- Spreads charged powder from an automatic gun into a flat fan.
- Datum: the front face of the electrode holder, 19 mm in diameter, with a 9 mm powder bore.
- On the axis, a 3 mm stem reaches 3 mm ahead of that face, and a needle of 0.8 mm reaches 17 mm. The needle's tip has to lie open to the powder to charge it, yet be shielded from knocks.
- A nut holds the nozzle against the holder. Its shoulder lies 5 mm ahead of the datum. Behind it the nut is 19.3 mm inside; ahead of it 15.2 mm, ending 13.5 mm from the datum.
- The needle is at up to 100 kV.
- Powder rubs through it two shifts a day and must not cake on. It is taken out and blown clean daily, and replaced when worn.
- 4,800 a year, plus spares.

PTFE insulates the needle, and powder hardly sticks to it. It is poor to mould but turns easily, so the nozzle comes from rod.

A flange of 19 x 5 mm fills the space between holder and nut shoulder. The 15 mm body passes through the nut with 0.1 mm of play all round. At 18 mm long it ends 1 mm ahead of the needle's tip and so shields it.

The 9 mm bore continues the holder's without a step. It is drilled 12 mm deep from behind, so the tip stays closed. A slot 2 mm wide and 8 mm deep is then cut across the tip. It starts 10 mm from the rear face and so breaks into the bore over its full width: powder can leave only as a flat fan, and the needle passes through the middle. The last 4.5 mm of the slot stand out of the nut. A 3 mm chamfer rounds off the tip.

The model, in CadQuery:

```python
"""Nozzle."""

import math
import cadquery as cq

NOZZLE_SEAT = 294
NOZZLE_D = 15
NOZZLE_FLANGE = (19, 5)
GUN_TIP = 312
POWDER_BORE = 9


def tan(degrees):
    return math.tan(math.radians(degrees))


NOZZLE_L, NOZZLE_BORE_L, NOZZLE_SLOT = GUN_TIP - NOZZLE_SEAT, 12, (2, 8)

(flange_d, high), r = NOZZLE_FLANGE, POWDER_BORE / 2

# flat spray: a slot across the closed tip
slot = cq.Workplane("XY", origin=(0, 0, NOZZLE_L - NOZZLE_SLOT[1])).box(
    NOZZLE_SLOT[0], 2 * NOZZLE_D, NOZZLE_SLOT[1], centered=(True, True, False)
)

nozzle = (
    cq.Workplane("XZ")
    .polyline([
        (r, 0),
        (flange_d / 2, 0),
        (flange_d / 2, high),
        (NOZZLE_D / 2, high),
        (NOZZLE_D / 2, NOZZLE_L - 3),
        (NOZZLE_D / 2 - 3, NOZZLE_L),
        (0, NOZZLE_L),
        (0, NOZZLE_BORE_L + r / tan(59)),
        (r, NOZZLE_BORE_L),
    ])
    .close()
    .revolve(360, (0, 0), (0, 1))
    .cut(slot)
)

result = nozzle
```
